A lever is needed to clamp the near one of two narrow cutters in a hand plane, pressing close behind its edge and turning the shaving away, when an M5 x 0.8 thumbscrew in the lever bears on the cutter with up to 850 N. Measured up the cutter from its edge, out from its face and sideways from its centre line, the lever rocks on a 6.00 mm pin 23 mm up and 8.5 mm out, whose end is flared to 6.8 mm and stands 1.9 mm to the outer side; the screw is 46 mm up on the centre line, and a rib face lies 4.03 mm to the inner side. When slack, the lever must come to rest on a shoulder of that rib, 1.5 mm out and reaching 50 mm up, after 2.5 degrees; 2,000 of this hand are wanted yearly.

The toe touches the cutter from 6 to 9.6 mm up, about 15.2 mm from the pivot. The screw is 23 mm away on the other side, so 850 N becomes about 1,290 N at the toe. Just behind it the section is about 4.3 mm high and 5.5 mm wide, and bends to about 250 MPa. That is all ordinary grey iron can bear, so the cap is ductile iron.

It is cast, milled to run 0.1 mm off the rib, and japanned. The nose is ground to a 45 degree wedge that lies tight on the cutter and turns the shaving.

The 9.5 mm boss gives the screw 9 mm of thread. It reaches 0.7 mm over the rib's shoulder with its underside 2.5 mm out, so 2.5 degrees of rock, about 1 mm there, sets it down. The bore is 6.03 mm, free on the pin, with a 7 mm countersink for the flared end.

CAD program (CadQuery, mm):

```python
"""Near cap."""

import math

import cadquery as cq

TONGUE = 7.94  # 5/16 inch; also the width of the rib between the cutters
GROOVE = TONGUE + 0.12  # the width of a cutter; the difference is room for glue
DRAFT = 1.5
CAP = [(4.5, -1.5, 1.3), (8, -1.5, 1.5), (10.5, 0.8, 4), (22, 1.8, 30), (34, 1.8, 20), (43, 3.6, 0), (43, 10.6, 0), (33, 9.2, 14), (22.3, 16, 6.5), (13, 6.8, 12), (4.5, 2, 2)]
TIP_U, TIP_ANGLE = 6, 45  # the nose is ground to a wedge that lies tight on the cutter and turns the shaving
CAP_PLAY = 0.1
CAP_OUT = 1.6
CAP_EDGE = 1
CAP_IN = GROOVE / 2 - CAP_PLAY  # the side that faces the rib is milled as far as the boss
AXLE_U, AXLE_V, AXLE_D = 23, 8.5, 6
CAP_BORE = AXLE_D + 0.03
SCREW_U, CAP_BOSS_D, CAP_BOSS_V0, CAP_BOSS_V1 = 46, 9.5, 2.5, 11.5
THUMB_M = 5
FLARE_D = 6.8
CAP_SINK = FLARE_D + 2 * CAP_PLAY


def outline(corners):
    """A face from corners (x, y, radius)."""
    points = [c[:2] for c in corners]
    sketch = cq.Sketch().polygon(points + points[:1])
    for x, y, radius in corners:
        if radius:
            corner = cq.selectors.NearestToPointSelector((x, y, 0))
            sketch = sketch.reset().vertices(corner).fillet(radius)
    return sketch.reset()


def slab(corners, thickness):
    """Half of a cast plate, drafted from the centre plane towards -y."""
    return cq.Workplane("XZ").placeSketch(outline(corners)).extrude(thickness, taper=DRAFT)


outer = slab(CAP, CAP_OUT).faces("<Y").edges().fillet(CAP_EDGE)
inner = slab(CAP, CAP_IN).mirror("XZ")
boss = (
    cq.Workplane("XY", origin=(SCREW_U, 0, CAP_BOSS_V0))
    .circle(CAP_BOSS_D / 2)
    .extrude(CAP_BOSS_V1 - CAP_BOSS_V0)
)

# Toe and nose
wedge = (
    cq.Workplane("XZ")
    .polyline([(TIP_U, 0), (TIP_U + 60, 0), (TIP_U + 60, 60 * math.tan(math.radians(TIP_ANGLE)))])
    .close()
    .extrude(20, both=True)
)

cap = outer.union(inner).union(boss).intersect(wedge)
cap = (
    cap.copyWorkplane(cq.Workplane("XZ", origin=(AXLE_U, -CAP_OUT, AXLE_V)))
    .cskHole(CAP_BORE, CAP_SINK, 90)
)
cap = (
    cap.copyWorkplane(cq.Workplane("XY", origin=(SCREW_U, 0, CAP_BOSS_V1)))
    .hole(THUMB_M)
)

result = cap
```
